- This shaft works both front legs of a walking ride from one chain, at 31 rpm.
- Positions are from its middle, minus to the left.
- Two self-aligning bearing units of 25 mm bore stand with their middles at -91 and +91.
- A crank fits on each end, its bore reaching from 114 to 139.5. The cranks stand 180° apart.
- A chain sprocket's hub lies from -68.6 to -40.6. An eccentric for the head lies from -21 to +4. Both turn in step with the left crank.
- A sensor cam sits at +58 and is set by hand, with next to no torque.
- All hubs can be bored and keyed to suit, and slide on from the ends.
- Loads: up to 115 N m of bending at a bearing when a foot strikes a kerb; 60 N m of torque at the motor's limit, when the chain pulls across the shaft at -65 with about 1,960 N.
- 100 a year.

Bending rules here. At the bearing 115 N m gives 75 MPa in a full 25 mm section, and 60 N m adds 20 MPa in shear. So the shaft stays 25 mm from end to end, 279 mm long. No shoulder adds a notch where the legs' load passes, and every hub slides on.

C45 bar is faced and chamfered 0.8 mm, four keyways are milled, and the shaft is ground to suit the bearings.

The keyways are 8 mm wide, 20 long and 4 deep. Those for the cranks are centred at ±126.5 and cut on opposite sides, which sets the 180°. Those for sprocket and eccentric, at -54.6 and -9, line up with the left crank's. The weakest section is at the outer end of the sprocket's keyway, 26 mm from the left bearing. There 98 N m of the 115 is left, and the chain's pull adds up to 44 N m; 142 N m over the reduced 1,252 mm³ gives up to 113 MPa, well under the 300 MPa or so at which C45 yields. The cam needs no keyway.

CAD program (build123d, mm):

```python
"""Crankshaft. One diameter from end to end: the legs' load meets no shoulder."""

from build123d import *

LEFT, RIGHT = SIDES = (-1, 1)  # sign of y
CRANKSHAFT_D = 25
CRANK_Y = 114
CRANK_T = 25
CRANK_BORE_L = 25.5
TOOTH_W = 7.2
SPROCKET_L = 28
LONG_CHAIN_Y = -65
SHORT_SPROCKET_L = 20  # hub of the sprocket at the chain's other end; not used for this shaft
KEYS = {25: (8, 20, 4, 3.3), 20: (6, 20, 3.5, 2.8), 10: (3, 10, 1.8, 1.4)}  # DIN 6885 by shaft: width, length, depth in shaft, in hub
BEARING_6911 = (55, 62, 80, 13)
NECK_PIVOT = (-212, 568)
HEAD_POSE = 15
KEEL_Y = -13
NOD_PIN = (8, 50)
ROD_END_SIZES = {6: (12.7, 9, 18, 6.75, 30, 10, 11, 5, 12), 12: (22.2, 16, 30, 12, 50, 17.5, 19, 6.5, 22)}  # ISO 12240-4: ball, its width, eye, its width, height, neck, flats, their length, thread
BALL_W, ROD_END_H = ({d: sizes[n] for d, sizes in ROD_END_SIZES.items()} for n in (1, 4))
WASHERS = {6: (6.4, 12, 1.6), 8: (8.4, 16, 1.6), 12: (13, 24, 2.5), 16: (17, 30, 4)}


def side_view(x, z):
    return Vector(x, 0, z)


def outward(s, y):
    """A frame at y from the middle, with z pointing out of flank s."""
    return Pos(0, s * y, 0) * Rot(-90 * s, 0, 0)


HEAD = Pos(side_view(*NECK_PIVOT)) * Rot(0, HEAD_POSE, 0)
NOD_FACE = HEAD * Pos(side_view(*NOD_PIN)) * outward(RIGHT, KEEL_Y)
NOD_BALL = NOD_FACE * Pos(0, 0, WASHERS[12][2] + BALL_W[12] / 2)
NOD_Y = NOD_BALL.position.Y
HUB_MID, SHORT_HUB_MID = ((length - TOOTH_W) / 2 for length in (SPROCKET_L, SHORT_SPROCKET_L))  # a sprocket's key lies here


def turned(outside, inside=(), start=0, edge=0.5):
    """A turned piece along z from steps of (diameter, length), with both ends chamfered."""
    def contour(steps, way):
        z, points = start, []
        for d, length in steps:
            points += [(d / 2, z), (d / 2, z + length)]
            z += length
        (r0, z0), (r1, z1) = points[0], points[-1]
        return [(r0 - way * edge, z0), (r0, z0 + edge), *points[1:-1], (r1, z1 - edge), (r1 - way * edge, z1)]
    outer = contour(outside, 1)
    inner = contour(inside, -1) if inside else [(0, outer[0][1]), (0, outer[-1][1])]
    with BuildPart() as piece:
        with BuildSketch(Plane.XZ):
            Polygon(*outer, *inner[::-1], align=None)
        revolve(axis=Axis.Z)
    return piece.part


def key_place(d, z, turn=0):
    """The floor of a keyway in a shaft along z."""
    return Rot(0, 0, turn) * Pos(d / 2 - KEYS[d][2], 0, z) * Rot(0, 90, 0)


CRANKSHAFT_END = CRANK_Y + CRANK_BORE_L
CRANK_KEY_Y = CRANK_Y + CRANK_T / 2
ECCENTRIC_W = BEARING_6911[3]
ECCENTRIC_Y = NOD_Y - ECCENTRIC_W / 2
CRANKSHAFT_KEYS = [(CRANKSHAFT_D, y, turn) for y, turn in ((-CRANK_KEY_Y, 0), (CRANK_KEY_Y, 180), (LONG_CHAIN_Y + HUB_MID, 0), (round(ECCENTRIC_Y), 0))]
shaft = turned([(CRANKSHAFT_D, 2 * CRANKSHAFT_END)], start=-CRANKSHAFT_END, edge=0.8)
keyways = CRANKSHAFT_KEYS

with BuildPart() as piece:
    add(shaft)
    for d, z, turn in keyways:
        with BuildSketch(Plane(key_place(d, z, turn))):
            SlotOverall(KEYS[d][1], KEYS[d][0])
        extrude(amount=KEYS[d][2], mode=Mode.SUBTRACT)

result = piece.part
```
